- Straight arm that carries the support ring of a laboratory stand.
- One end is welded square to the outside of a steel hoop of 6 mm round bar, 48 mm radius to the bar's centre line. Both are plated together afterwards.
- The arm lies in a vee block 23 mm long, which takes 6 to 16 mm rounds and is locked by a screw. It must slide and roll there when loose.
- A soft cap covers the last 28.5 mm of the free end, and the block may not run onto it.
- The ring's centre must reach at least 150 mm from the block's middle, with the block's full length on bare metal.
- Load: 10 N at the ring's centre. The arm's own bending may lower it by 0.4 mm at full reach.
- 20,000 a year.

The stem has to slide, roll, be welded and be plated, so I saw it from bright S235 bar and leave the drawn surface alone.

It is 158 mm long. Its end sits 207 mm from the ring's centre; less 28.5 mm for the cap and 11.5 mm for half the block, the reach is 167 mm. The free lever is then 155.5 mm. An 8 mm bar sags 10 × 155.5³ / (3 × 206,000 × 201) = 0.30 mm. A 7 mm bar would sag 0.52 mm and fail.

At the ring end a 6 mm saddle is milled 2 mm deep across the bar. It seats on the hoop, centres the stem on the bar, and lets the weld run along both lips. It does not set the stem square: the stem can still tip about the round bar and rock on the hoop's curve, so a fixture must hold stem and hoop square and in line while they are welded. The free end has a 0.5 mm chamfer, so the cap starts easily and is not cut.

CAD program (OpenSCAD, mm):

```openscad
// Ring stem. Along x from the bottom of the saddle.

$fn = 96;

RING_BAR = 6;
STEM_D = 8;
RING_STEM_L = 158;
SADDLE = 2;  // the stem's end is coped to the ring
STEM_CHAMFER = 0.5;

module stem() {
    difference() {
        translate([-SADDLE, 0, 0])
            rotate([0, 90, 0])
                rotate_extrude()
                    polygon([
                        [0, 0],
                        [STEM_D / 2, 0],
                        [STEM_D / 2, RING_STEM_L - STEM_CHAMFER],
                        [STEM_D / 2 - STEM_CHAMFER, RING_STEM_L],
                        [0, RING_STEM_L]
                    ]);
        translate([-RING_BAR / 2, 0, 0])
            rotate([90, 0, 0])
                cylinder(h = 2 * STEM_D, r = RING_BAR / 2, center = true);
    }
}

stem();
```
